Toothed rim for a reducer's worm wheel, 20,000 a year. It must take 39 Nm both ways from a hardened steel worm sliding at 2 m/s in oil.

The worm's axis crosses 44.6 mm from the rim's axis, at mid-width. The worm is right-handed with two starts, module 1.7 and 24.6 mm tip diameter. Its thread spaces are 1.3 mm wide at the 17.2 mm root, with 20 degree flanks. The ratio is 20:1, with 0.15 mm of backlash.

An iron hub carries the rim on a ground seat of 45.070 to 45.086 mm, 17 mm long, against a 50 mm flange at one end. A 6 mm wide key, 14 mm long, stands up to a radius of 25 mm. The chamber round the wheel is 76 mm in diameter.

Our hobbing machine cuts only straight spur and helical teeth.

Sliding against hard steel calls for tin bronze, here CuSn12. Continuous-cast tube saves boring out a solid bar. Bore, seating face, outside and throat are turned in one chucking, and the keyway is broached.

The 20:1 ratio and two starts give 40 teeth. Straight helical teeth would touch the worm at points, so these wrap round it and touch along lines. Until a worm hob is at hand they are milled on five axes, which is slow for this volume. Crowning of 0.04 mm eases the tooth ends and lets oil in.

The rim is 17 mm wide, as long as its seat, and 73 mm across, which leaves 1.5 mm to the chamber. A hollow throat of 8.9 mm radius clears the worm's root by 0.3 mm.

The bore is 45 H7 for a shrink fit. The keyway is 2.8 mm deep, 0.3 mm clear of the key. Over it, more than 6 mm of bronze stays below the tooth roots, against a tooth depth of 3.9 mm.

The model, in CadQuery:

```python
"""Wheel rim."""

from math import acos, atan2, cos, hypot, pi, radians, sin, sqrt, tan
import cadquery as cq

CENTRES = 44.6
DRAFT = 2
EDGE = 0.5
STARTS, TEETH, MODULE, PRESSURE_ANGLE = 2, 40, 1.7, 20
BACKLASH, TIP_CLEARANCE, CROWNING = 0.15, 0.3, 0.04
FLANK_FOOT, ROOT_CLEARANCE = 0.1, 0.5  # the wheel's flanks and round roots, beyond the worm's tip
ROOT_W = 1.3
WHEEL_D, WHEEL_W, WHEEL_CHAMFER = 73, 17, 2
PITCH, WHEEL_PD = pi * MODULE, TEETH * MODULE
LEAD, WORM_PD = STARTS * PITCH, 2 * CENTRES - WHEEL_PD
WORM_D, THROAT_R = WORM_PD + 2 * MODULE, WORM_PD / 2 - MODULE
WORM_ROOT_D = 2 * (THROAT_R - TIP_CLEARANCE)
WHEEL_KEY_W = 6
RIM_KEYWAY_DEPTH = 2.8
DISC_D = 45


def lean(depth, angle=DRAFT):
    return depth * tan(radians(angle))


def flank_angle(r, z, side):
    """How far round the wheel the thread reaches at (r, z) while it rolls through the mesh."""
    def reach(roll):
        depth = CENTRES - r * cos(roll)
        half = (PITCH - ROOT_W + BACKLASH) / 2 - lean(hypot(depth, z) - WORM_ROOT_D / 2, PRESSURE_ANGLE) + CROWNING * (2 * z / WHEEL_W) ** 2
        return side * (roll * WHEEL_PD / 2 - r * sin(roll) + LEAD * atan2(z, depth) / (2 * pi)) + half

    limit = acos(min(wheel_root(z) / r, 1))
    return side * max(reach(limit * i / 50) for i in range(-50, 51)) / (WHEEL_PD / 2)


def wheel_root(z, clearance=FLANK_FOOT):
    return CENTRES - sqrt((WORM_D / 2 + clearance) ** 2 - z ** 2)


def tooth_gap(z):
    """Section at z of the gap that the worm generates, about the x axis."""
    radii = [wheel_root(z) + 3 * MODULE * (i / 6) ** 1.5 for i in range(7)]
    left, right = (
        [cq.Vector(r * cos(a), r * sin(a), 0) for r, a in ((r, flank_angle(r, z, side)) for r in radii)]
        for side in (1, -1)
    )
    root = (left[0] + right[0]).normalized() * wheel_root(z, ROOT_CLEARANCE)
    return (
        cq.Workplane("XY", origin=(0, 0, z))
        .spline(left)
        .lineTo(right[-1].x, right[-1].y)
        .spline(right[-2::-1], includeCurrent=True)
        .spline([root, left[0]], includeCurrent=True)
        .wire()
        .val()
    )


rim = (
    cq.Workplane("XZ")
    .polyline([
        (DISC_D / 2 + EDGE, -WHEEL_W / 2),
        (WHEEL_D / 2 - WHEEL_CHAMFER, -WHEEL_W / 2),
        (WHEEL_D / 2, -WHEEL_W / 2 + WHEEL_CHAMFER),
        (WHEEL_D / 2, WHEEL_W / 2 - WHEEL_CHAMFER),
        (WHEEL_D / 2 - WHEEL_CHAMFER, WHEEL_W / 2),
        (DISC_D / 2, WHEEL_W / 2),
        (DISC_D / 2, -WHEEL_W / 2 + EDGE),
    ])
    .close()
    .revolve(360, (0, 0, 0), (0, 1, 0))
)
throat = cq.Workplane("XZ").moveTo(CENTRES, 0).circle(THROAT_R).revolve(360, (0, 0, 0), (0, 1, 0))
keyway = cq.Workplane("XY").box(
    DISC_D / 2 + RIM_KEYWAY_DEPTH, WHEEL_KEY_W, 2 * WHEEL_W, centered=(False, True, True)
)
rim = rim.cut(throat).cut(keyway)

# The teeth wrap round the worm and touch it along lines; the crowning eases their ends and lets the oil in
gap = cq.Solid.makeLoft([tooth_gap(i * (WHEEL_W + 1) / 8) for i in range(-4, 5)])
gaps = cq.Workplane("XY").polarArray(0, 180 / TEETH, 360, TEETH).eachpoint(gap)

result = rim.cut(gaps)
```
